The lower half of a benchtop plate reader's housing encloses 230 V electronics. Heights are from the bench; x and y from the centre, front negative.
- The hood meets it at height 212, on an outline of 390 × 525 mm with R30 corners. No straight light path through the joint.
- Four 20 mm legs with 9 mm spigots stand on its floor at x ±155, y ±185, above rubber feet 20 mm high. Each passes 56 N.
- A fascia is bonded behind the front, which leans 2.5°. Its wells open at the doorway (139 wide, centred on x 29, heights 107 to 199.5), the button (31 round, x 119, height 84) and the rocker (36.5 × 24.5, x 119, height 39).
- Sockets and fan behind the rear wall need 260 × 58 mm, centred at height 69.
- The electronics tray's underside lies at 29.5.
- Cooling air enters from below; an 8 mm drain hose leaves at (100, −90).
- 800 a year.

The shell encloses mains parts and has curved edges and openings on two sides, so I mould it in flame-retardant PC-ABS, with slides at front and back. Walls are an even 3.5 mm, with 2.5° draft.

The legs' spigots pass through 10 mm holes, so the legs only squeeze the floor: 56 N / 205 mm² = 0.3 MPa. A tongue 3 mm high and 1.3 thick laps the hood and breaks the light path.

The lower edge has a 22 mm radius, which curves the wall up to about height 41. The rocker's opening reaches down to 27. A chin under the switches, down to height 12 with a 6 mm front edge, keeps the wall flat there.

Twelve slots of 50 × 4 mm let air in. Hollow pads on both sides stiffen the slotted floor without thick sections. Four posts 6 mm high steady the tray. The sprue sits under the floor, and its foot is drilled out to 13 mm as a drain.

The part in build123d (millimetres):

```python
"""Lower shell."""

import math
from functools import cache
from build123d import *

WIDTH = 390
DEPTH = 525
SEAM, FLOOR = 212, 20  # heights of the joint between the shells and of the underside
CORNER = 30
BILGE = 22
LOWER_DRAFT = 2.5
WALL = 3.5
LAP = 3
LIP = 1.3
DOOR_X, DOORWAY_W, SILL, LINTEL, ARCH = 29, 139, 107, 195.5, 4
DOOR_DEPTH = 15
FELT_Z = (123, 169)
FELT_SEAT = 0.8
SWITCH_X, BUTTON_Z, ROCKER_Z = 119, 84, 39
BUTTON_WELL, BUTTON_IN, ROCKER_WELL, ROCKER_IN = 32, 10, (38, 26), 12
CHIN_W, CHIN_D, CHIN_Z = 62, 55, 12
FEET = [(x, y) for x in (-155, 155) for y in (-185, 185)]
LEG_PIN_D = 9
OUTLET = (100, -90)
TRAY_Z = 29.5
TRAY_W = 280
TRAY_POSTS = [(x, y) for x in (-70, 70) for y in (-43, 215)]
DOWN = (Align.CENTER, Align.CENTER, Align.MAX)
FACING = {"+z": (0, 0, 0), "-z": (180, 0, 0), "+x": (0, 90, 0), "-x": (0, -90, 0), "+y": (-90, 0, 0), "-y": (90, 0, 0)}
CUT = Mode.SUBTRACT


def tan(degrees):
    return math.tan(math.radians(degrees))


def facing(way, level, points, frame=Location()):
    """Places on the face that looks that way at that level; points are its other two coordinates."""
    k = "xyz".index(way[1])
    return [frame * Location((*p[:k], level, *p[k:]), FACING[way]) for p in points]


def holes(places, d, depth):
    with Locations(*places):
        Cylinder(d / 2, depth, align=DOWN, mode=CUT)


def bosses(places, d, height, pilot, depth):
    """Drafted hollow bosses; each place is the middle of a boss's free end."""
    with Locations(*places):
        Cone(d / 2 + height * tan(1), d / 2, height, align=DOWN)
    with Locations(*places):
        Cone(pilot / 2 - depth * tan(0.5), pilot / 2, depth, align=DOWN, mode=CUT)


FRONT = Location((0, -DEPTH / 2 + SEAM * tan(LOWER_DRAFT), 0), (90 + LOWER_DRAFT, 0, 0))  # x across, y up the front wall, z out of it


@cache
def lower_body(inset):
    down = Plane((0, 0, SEAM), x_dir=(1, 0, 0), z_dir=(0, 0, -1))
    spread = 2 * ((SEAM - FLOOR) * tan(LOWER_DRAFT) - inset)
    with BuildPart() as chin:
        with BuildSketch(down), Locations((SWITCH_X, DEPTH / 2 - inset)):
            Rectangle(CHIN_W + spread, CHIN_D + spread, align=(Align.CENTER, Align.MAX))
        extrude(amount=SEAM - CHIN_Z - inset, taper=LOWER_DRAFT)
        fillet(chin.edges().group_by(Axis.Z)[0].filter_by(Axis.Y), 13 - inset)
        fillet([e for e in chin.edges() if e.center().Z < SEAM - 1 and abs(e.tangent_at(0).Y) < 0.5], 6 - inset)
    with BuildPart() as body:
        with BuildSketch(down):
            RectangleRounded(WIDTH - 2 * inset, DEPTH - 2 * inset, CORNER - inset)
        extrude(amount=SEAM - FLOOR - inset, taper=LOWER_DRAFT)
        fillet(body.edges().group_by(Axis.Z)[0], BILGE - inset)
        add(chin.part)
    return body.part


def arched(width, foot, top, radius):
    with BuildSketch() as outline:
        with BuildLine():
            x0, x1 = DOOR_X - width / 2, DOOR_X + width / 2
            Polyline((x0, top), (x0, foot), (x1, foot), (x1, top))
            ThreePointArc((x1, top), (DOOR_X, top + ARCH), (x0, top))
        make_face()
        fillet(outline.vertices(), radius)
    return outline.sketch


def felt_outline(grow):
    with BuildSketch() as outline, Locations((DOOR_X, sum(FELT_Z) / 2)):
        RectangleRounded(DOORWAY_W - 4 + 2 * grow, FELT_Z[1] - FELT_Z[0] + 2 * grow, 1 + grow)
    return outline.sketch


@cache
def wells(grow):
    """Doorway, button well and rocker well, sunk into the front wall."""
    with BuildPart() as sunk:
        with BuildSketch(Plane.XY.offset(-DOOR_DEPTH - grow)):
            add(arched(DOORWAY_W - 0.6 + 2 * grow, SILL + 0.3 - grow, LINTEL - 0.3 + grow, 4 + grow))
        extrude(amount=DOOR_DEPTH + grow + 1, taper=-1.2)
        with Locations((SWITCH_X, BUTTON_Z, 1)):
            Cone(BUTTON_WELL / 2 - (BUTTON_IN + grow) * tan(22) + grow - 0.5, BUTTON_WELL / 2 + tan(22) + grow - 0.5, BUTTON_IN + grow + 1, align=DOWN)
        with BuildSketch(Plane((SWITCH_X, ROCKER_Z, 1), x_dir=(1, 0, 0), z_dir=(0, 0, -1))):
            RectangleRounded(ROCKER_WELL[0] - 1 + 2 * grow, ROCKER_WELL[1] - 1 + 2 * grow, 5.5 + grow)
        extrude(amount=ROCKER_IN + grow + 1, taper=14)
        if not grow:
            with BuildSketch(Plane.XY.offset(-DOOR_DEPTH)):
                add(felt_outline(0.2))
            extrude(amount=-FELT_SEAT)
    return sunk.part


drilled = True

with BuildPart() as shell:
    add(lower_body(0))
    add(lower_body(WALL), mode=CUT)
    with BuildSketch(Plane.XY.offset(SEAM)):  # tongue of the lap joint
        RectangleRounded(WIDTH - 2 * (WALL - LIP), DEPTH - 2 * (WALL - LIP), CORNER - WALL + LIP)
        RectangleRounded(WIDTH - 2 * WALL, DEPTH - 2 * WALL, CORNER - WALL, mode=CUT)
    extrude(amount=LAP)
    add(FRONT * wells(0), mode=CUT)
    fillet([e for w in shell.faces().filter_by(Plane(FRONT)).sort_by(Axis.Y)[0].inner_wires() for e in w.edges()], 1.2)
    with BuildSketch(Plane((0, DEPTH / 2, 69), x_dir=(1, 0, 0), z_dir=(0, -1, 0))):  # window for the rear panel
        RectangleRounded(TRAY_W - 20, 58, 6)
    extrude(amount=15, taper=2, mode=CUT)
    for inset, mode in ((0, Mode.ADD), (WALL, CUT)):  # hollow pads that stiffen the floor
        with BuildSketch(Plane.XY.offset(FLOOR)), Locations((-105, -130), (5, -130)):
            RectangleRounded(30 - 2 * inset, 110 - 2 * inset, 9 - inset)
        extrude(amount=24 - inset, taper=3, mode=mode)
    bosses(facing("+z", TRAY_Z, TRAY_POSTS), 9, TRAY_Z - FLOOR - WALL, 5, TRAY_Z - FLOOR - WALL)  # posts that steady the tray
    with BuildSketch(Plane.XY.offset(FLOOR)):  # air inlet, and holes for the legs and the drain hose
        with Locations((-50, -130)), GridLocations(1, 9, 1, 12):
            SlotOverall(50, 4)
        with Locations(*FEET, OUTLET):
            Circle(LEG_PIN_D / 2 + 0.5)
    extrude(amount=WALL, taper=-1, mode=CUT)
    if drilled:
        holes([Pos(0, 0, FLOOR + WALL)], 13, WALL)  # drain, where the sprue was

result = shell.part
```
